Over each rear wheel of our table robot we want a guard that covers most of the tyre from above and gives two trim plates a base. There is one robot a year with a guard on each side, so two pieces.

Datums are the wheel's axle and the outer face of the body's side panel. The tyre is 80 mm in diameter and runs from 3 to 28 mm outside the panel. The panel is 3 mm thick and has two slots, 12.2 x 3.2 mm, centred 48.5 mm above the axle, one 9 mm ahead of it and one 57 mm behind. The trim plates are 3 mm thick, stand upright on the guard and rest on it from the panel to 25 mm out. Their middles are 33.5 mm ahead of the axle and 13.5 mm behind it.

Expect light knocks from hands, indoors. Keep at least 5 mm above the tyre.

A flat plate does the whole job, so it is laser-cut from 3 mm ABS with no bend. Two tabs, 12 mm wide and 3 mm long, fill the panel's thickness and end flush inside; glue holds them.

At slot height the underside is 47 mm above the axle, 7 mm clear of the tyre. The plate is 28 mm wide, level with the tyre's outer face, and carries the trim plates over their full 25 mm. It is 120 mm long, from 37 mm ahead of the axle to 83 mm behind, so both trim plates and both slots fall within it.

The two outer corners have a 5 mm radius, because hands brush them. The plate has no top or bottom, so one outline serves both sides of the robot: the second piece is turned over.

The model, in CadQuery:

```python
"""Mudguard.

X runs rearward from a point 15 mm behind the wheel's axle, Y outward from the side panel's outer face.
"""

import cadquery as cq

PLATE = 3  # acrylic and ABS sheet
TAB = 12
HALF = 88  # half the shell's width
MUD_YS = (-52, 68)
MUD_OUT = 116
MUD_TAB_YS = (-24, 42)

plate = (
    cq.Workplane("XY")
    .box(MUD_YS[1] - MUD_YS[0], MUD_OUT - HALF, PLATE, centered=False)
    .translate((MUD_YS[0], 0, 0))
    .edges("|Z and >Y")
    .fillet(5)
)

tabs = (
    cq.Workplane("XY")
    .pushPoints([(middle, (1 - PLATE) / 2) for middle in MUD_TAB_YS])
    .rect(TAB, PLATE + 1)
    .extrude(PLATE)
)

result = plate.union(tabs)
```
